- Brings the light of four LEDs on a circuit board to four holes, one above another, in a switch's front panel.
- Datum: the board's top, at the panel's outer face; everything lies on one upright plane square to the panel.
- Panel: 1 mm thick, holes 2.5 across at heights 2.7, 7.8, 12.9 and 18.0.
- LEDs shine upward, 9.8, 14.3, 18.8 and 23.3 behind the face. The nearest serves the lowest hole. Leave 1 mm above the board for them.
- Fixing holes in the board: 1.5 across, 4.8 and 27.8 behind the face; the board is 1.6 thick.
- Keep within 3 mm either side of the plane.
- Pressed in by hand, with no glue, before the board slides forward to the panel. 30,000 a year.

Four separate pipes would mean four pieces to place, so they are moulded as one tree in clear polycarbonate. Everything is symmetrical about the upright plane. The mould parts there and needs no slides; each half is only 1.2 mm deep.

Each pipe is 2.4 mm square. It starts 1.2 mm above the board, rises, turns at a 45 degree face and runs forward. Polycarbonate reflects totally beyond about 39 degrees (sin⁻¹ 1/1.58), so the face needs no mirror coating. The nose tapers from 1.8 to 1.2 mm and ends flush with the panel.

A thin post near the front joins all four levels, and a short link ties the rearmost leg to a second post. The ties may carry a little light between levels, which is to be tested.

Under the posts are six-sided pegs, 1.6 mm across corners. Only the corners bite in the 1.5 mm holes, so a thumb can press them home.

The part in CadQuery (millimetres):

```python
"""Uplink pipe. The origin is on the board's top at the noses' shoulder, 1.8 behind the panel's outer face; +y is forward."""

import cadquery as cq

BOARD_Z = 6
BOARD_T = 1.6
DECK = BOARD_Z + BOARD_T
NOSE_D = (1.8, 1.2)
NOSE_L = 1.8
PIPE = 2.4
PIPE_FOOT = DECK + 1.2
TIE = (3, 1.6)
LEVEL_Z, LEVEL_RISE, TREE_REACH, TREE_STEP = 10.3, 5.1, 8, 4.5
UPLINK = (-206, 4)
PIPE_PEG = 1.6
PIPE_PEG_L = 2
PIPE_LEAD = 0.3
BASE = (True, True, False)


def tree_pegs(levels):
    return [-TIE[0], -TREE_REACH - levels * TREE_STEP]


def light_pipe(reach, drop, draft):
    """Up from an LED, round a 45 degree mirror and forward to a tapered nose; the nose's shoulder is the origin."""
    p = PIPE / 2
    pipe = (
        cq.Workplane("YZ")
        .polyline([(0, -p), (0, p), (p - reach, p), (-p - reach, -p)])
        .close()
        .extrude(p, both=True)
    )
    leg = (
        cq.Workplane(cq.Plane((0, -reach, -p), (1, 0, 0), (0, 0, -1)))
        .rect(PIPE, PIPE)
        .extrude(drop - p, taper=draft)
    )
    nose = cq.Solid.makeCone(
        NOSE_D[0] / 2, NOSE_D[1] / 2, NOSE_L, cq.Vector(0, 0, 0), cq.Vector(0, 1, 0)
    )
    return pipe.union(leg).union(cq.Workplane(obj=nose))


def pipe_peg():
    """Only its six corners meet the round hole."""
    return (
        cq.Workplane("XY")
        .transformed(rotate=(0, 0, 30))
        .polygon(6, PIPE_PEG)
        .extrude(-PIPE_PEG_L)
        .faces("<Z")
        .edges()
        .chamfer(PIPE_LEAD)
    )


levels = UPLINK[1]

heights = [LEVEL_Z - DECK + k * LEVEL_RISE for k in range(levels)]
front, rear = tree_pegs(levels)
tree = cq.Workplane("XY", origin=(0, front, 0)).box(TIE[1], TIE[1], heights[-1], centered=BASE)
for k, z in enumerate(heights):
    pipe = light_pipe(TREE_REACH + k * TREE_STEP, z + DECK - PIPE_FOOT, 0)
    tree = tree.union(pipe.translate((0, 0, z)))

tie_y = (rear - TREE_REACH - (levels - 1) * TREE_STEP) / 2
tree = tree.union(
    cq.Workplane("XY", origin=(0, tie_y, heights[0])).box(TIE[1], TREE_STEP, TIE[1])
)
for y in (front, rear):
    post = cq.Workplane("XY").box(PIPE, PIPE, heights[0] + PIPE / 2, centered=BASE)
    tree = tree.union(post.union(pipe_peg()).translate((0, y, 0)))

result = tree
```
